Keep rain, spray and hose water out of the electronics bay of a drone, under its round service hatch. The hatch is opened for repairs and must close again on the same seal.

Take the centre of the opening as datum, with 0° to the tail. The opening in the roof plate is 138 mm across and the hatch is 174 mm. Seven hard stops, 6 mm in diameter, hold the two flat faces 2 mm apart. They stand on a 78 mm radius at ±22.5, ±67.5, ±118 and 180°, with the hatch's screws inside them. The screws go on through 3.4 mm holes in the roof plate, into blind-tapped spacers that stand in the bay. The hatch is a 3 mm laminate plate and must not bow between its screws. 200 a year.

A thin hatch on seven screws cannot press hard on a seal, so I want a soft one. Closed-cell foam takes little force and does not soak up water. I cut it from 3 mm sheet. In the 2 mm gap it is squeezed by a third, and the stops prevent anyone from crushing it further.

The ring fills the whole land between opening and hatch edge, 138 to 174 mm. That makes it 18 mm wide, easy to handle and to stick to the roof plate. The seven holes are 6 mm, to fit round the stops. On each side of a stop 6 mm of foam is left, so water that creeps out from under a stop still meets foam before the opening. Water that follows a screw straight down does not: it can pass the roof plate by the screw's own 3.4 mm hole and seep out over the spacer into the bay. The foam cannot shut that way, so each of the seven screws gets a ring of peelable sealant under its head, which stops the water on top of the hatch. The old sealant is peeled off and renewed each time the hatch is closed; the foam stays.

A laser cuts outline and holes together, and needs no die for 200 a year.

The model, in build123d:

```python
"""Hatch seal."""

import math
from build123d import *

OPENING_D = 138
HATCH_D = 174
HATCH_SEAL_T = 3
STOP_D = 6
HATCH_SCREW_R = 78
HATCH_ANGLES = (22.5, 67.5, 118, 180, -118, -67.5, -22.5)  # the hatch carries the compass, and fits one way only


def polar(r, angle):
    return r * math.cos(math.radians(angle)), r * math.sin(math.radians(angle))


def ring(outside, bore, length):
    with BuildPart() as part:
        with BuildSketch():
            Circle(outside / 2)
            Circle(bore / 2, mode=Mode.SUBTRACT)
        extrude(amount=length)
    return part.part


HATCH_HOLES = [polar(HATCH_SCREW_R, a) for a in HATCH_ANGLES]

with BuildPart() as part:
    add(ring(HATCH_D, OPENING_D, HATCH_SEAL_T))
    with Locations(*HATCH_HOLES):
        Hole(STOP_D / 2)  # round the stops; the screws inside them are sealed under their heads

result = part.part
```
